- A gripper's hand lifts off its base with motor, gears and leads inside. This part shuts the hand's open underside and stops loose mounting screws from reaching the gears.
- Datum: arm's mounting face y = 0, flange axis x = z = 0; mm.
- Motor: Ø22 along x at y = 15, z = 0. Terminals reach x = -37.1; a Ø20.8 gear ends at x = 29.6 and its shaft at x = 31.
- Lid above: underside at y = 14. Two Ø5.6 bosses end at y = 11, at (x, z) = (-33, 19) and (33, -19), for 2.2 tapping screws.
- Mounting screws below: heads Ø10.5, tops at y = 9.3, at (±17.7, ±17.7).
- Four 1.1 leads pass along z = -15 to -17 to a 12 mm hexagon socket at the -x side, axis y = 10, swung 12° from -x toward +z. It sits in a pod that hangs from the lid; the pod's inner face is 46 from the flange axis.
- Base: inner wall 3 inside an R55 outline with a 72 waist; its floor can be hollowed to y = 1.9.
- Carries no working load; dry, 40 °C. 100 a year.

Nothing loads this part, so it is a thin PETG shell, 1.2 mm throughout, printed on its rim. The floor then hangs 3 mm over the bed, so the print needs support inside the shell.

The floor lies at y = 9.8, which is 0.5 mm over the mounting screws' heads. A screw that works loose can rise no further. The floor's inner face, at y = 11, rests on the two bosses, and the shell widens round each of them.

The motor hangs lower than that floor. A trough of 12.8 mm radius follows it and reaches down to y = 2.2. Inside, it leaves 0.6 mm round the motor and 1.2 mm round the gear. The trough runs from x = -40.5 to 32.6, past the terminals and the shaft's end.

A squared-off lane beside the trough gives the leads a way to the -x side. There a bay 16.6 mm wide opens toward the socket and makes room for its tail. The whole outline keeps at least 0.25 mm from the base's wall. Two plain 2.4 mm holes pass the screws.

The part in CadQuery (millimetres):

```python
"""Cover."""

from math import atan2, degrees
import cadquery as cq

SLIP = 0.25  # play a side between printed faces
BASE_T, BASE_SEAM = 19, 14
WAIST, SCALLOP_R = 36, 110
BASE_WALL = 3
COVER_Y, COVER_R, COVER_T = 9.8, 36, 1.2
TROUGH_R, TROUGH_FROM, TROUGH_TO = 12.8, -40.5, 32.6  # round the motor and its gear
LANE_Z, BAY_Y, BAY_W, BAY_L = -19, 3, 16.6, 16  # room for the leads, and for the socket's tail
COVER_SCREWS = [(-33, 19), (33, -19)]
COVER_BOSS_R = 2.8
TAPPING_HOLE = 2.4
PORT_ANGLE = 12
POD_FROM = 46
MOTOR_Y = 15


def across(y):
    """The plane square to the flange axis at y, with x and z as its axes. Its normal points to the flange."""
    return cq.Workplane("XZ", origin=(0, y, 0))


def radial(x, z, y):
    """Square to the flange axis at y: x points away from that axis."""
    return across(y).transformed(offset=(x, z, 0), rotate=(0, 0, degrees(atan2(z, x))))


def cover_body(inset, top):
    """The cover's outside, or with an inset the room in it, up to y = top."""
    floor = COVER_Y + inset
    height = top - floor

    body = across(floor).circle(COVER_R - inset).extrude(-height)
    boss_d = 2 * (COVER_BOSS_R + SLIP + COVER_T - inset)
    for x, z in COVER_SCREWS:
        body = body.union(
            radial(x, z, floor)
            .center(-COVER_BOSS_R, 0)
            .slot2D(2 * COVER_BOSS_R + boss_d, boss_d)
            .extrude(-height)
        )
    body = body.union(
        across(floor)
        .center(TROUGH_FROM + inset, LANE_Z + inset)
        .rect(COVER_R, -LANE_Z, centered=False)
        .extrude(-height)
        .edges("|Y")
        .fillet(3 - inset)
    )
    body = body.cut(
        across(floor)
        .pushPoints([(0, WAIST + SCALLOP_R), (0, -WAIST - SCALLOP_R)])
        .circle(SCALLOP_R + BASE_WALL + SLIP + inset)
        .extrude(-height)
    )

    trough = (
        cq.Workplane("YZ", origin=(TROUGH_FROM + inset, MOTOR_Y, 0))
        .circle(TROUGH_R - inset)
        .extrude(TROUGH_TO - TROUGH_FROM - 2 * inset)
        .cut(across(top).rect(3 * COVER_R, 3 * COVER_R).extrude(-BASE_T))
    )
    bay = (  # open toward the pod
        cq.Workplane("XY")
        .box(BAY_W - 2 * inset, top - BAY_Y - inset, BAY_L - inset, centered=(True, False, False))
        .translate((0, BAY_Y + inset, POD_FROM - SLIP - BAY_L + inset))
        .rotate((0, 0, 0), (0, 1, 0), PORT_ANGLE - 90)
    )
    return body.union(trough).union(bay)


cover = (
    cover_body(0, BASE_SEAM)
    .cut(cover_body(COVER_T, MOTOR_Y - SLIP))
    .cut(
        across(COVER_Y + COVER_T)
        .pushPoints(COVER_SCREWS)
        .circle(TAPPING_HOLE / 2)
        .extrude(COVER_T)
    )
)

result = cover
```
